Feet and loose wrapping must be kept off the drive wheel of a driverless stacker, at the end away from the forks. The guard stands on a steel shelf that belongs to the bumper, its top 68 mm above the floor, and ends below a fixed skirt whose lower edge is at 222 mm; the bumper is fitted from below. Measured outward from the steering axis, the skirt's face is flat at 147 mm and sweeps back by 14° from 145 mm each side of the middle, with that corner rounded to a radius of 300 mm, the wheel unit swings to 126 mm, and two 25 mm posts stand at 119 mm, 104 mm each side. Scanners at 345 mm each side need their outward view, and the load is a knock from a shoe.

This guard continues the skirt's face downward, so it takes nearly the same plan: a flat front at 147 and two ends swept back by 14°. A tight fold replaces each of the skirt's wide curves, and stands 2.2 proud of it. It is 3 mm S235, laser cut with two slight folds, and welded to the shelf along its foot.

Its inner face is at 144, which leaves 18 to the swinging wheel unit and 12.5 to the posts. It reaches 215 to each side, well past the wheel's 126, and stops 130 short of the scanners' middles.

The height is 151, so the top edge stays 3 under the skirt. The bumper can then be raised into place without the two touching, and the slit is too narrow for a finger. The swept ends stiffen the sheet against a kick, so it needs no ribs. The top edge is ground, because hands meet it when the bumper is fitted.

The model, in FreeCAD:

```python
"""Apron. The steering axis is at x = -315, y = 0, and outward is -x; z = 0 is the shelf's top, 68 above the floor."""

import math
import FreeCAD as App
import Part
from FreeCAD import Vector

SKIRT_LOW = 222
NOSE_X = -462
NOSE_HALF = 145
SWEEP = 14
BUMPER_Z = 65
SHELF_T, APRON_T, APRON_HALF = 6, 3, 215
SHELF_TOP = BUMPER_Z + SHELF_T / 2


def tan(degrees):
    return math.tan(math.radians(degrees))


def mirrored(half):
    """The points, then their mirror images about the first axis, in the reverse order."""
    return [*half, *(Vector(p.x, -p.y, p.z) for p in reversed(half))]


def upright_edges(shape, x):
    """The apron's full-height edges at x."""
    return [e for e in shape.Edges
            if abs(e.Length - APRON_H) < 0.01 and abs(e.CenterOfMass.x - x) < 0.01]


APRON_H = SKIRT_LOW - 3 - SHELF_TOP

end = Vector(NOSE_X + (APRON_HALF - NOSE_HALF) * tan(SWEEP), APRON_HALF, 0)
across = Vector(math.cos(math.radians(SWEEP)), -math.sin(math.radians(SWEEP)), 0) * APRON_T
outside = mirrored([end, Vector(NOSE_X, NOSE_HALF, 0)])
inside = mirrored([end + across, Vector(NOSE_X + APRON_T, NOSE_HALF - APRON_T * tan(SWEEP / 2), 0)])

# guards the drive wheel
section = Part.Face(Part.makePolygon([*outside, *reversed(inside), outside[0]]))
apron = section.extrude(Vector(0, 0, APRON_H))

# concentric bends
apron = apron.makeFillet(2 * APRON_T, upright_edges(apron, NOSE_X))
apron = apron.makeFillet(APRON_T, upright_edges(apron, NOSE_X + APRON_T))

result = apron
Part.show(result)
```
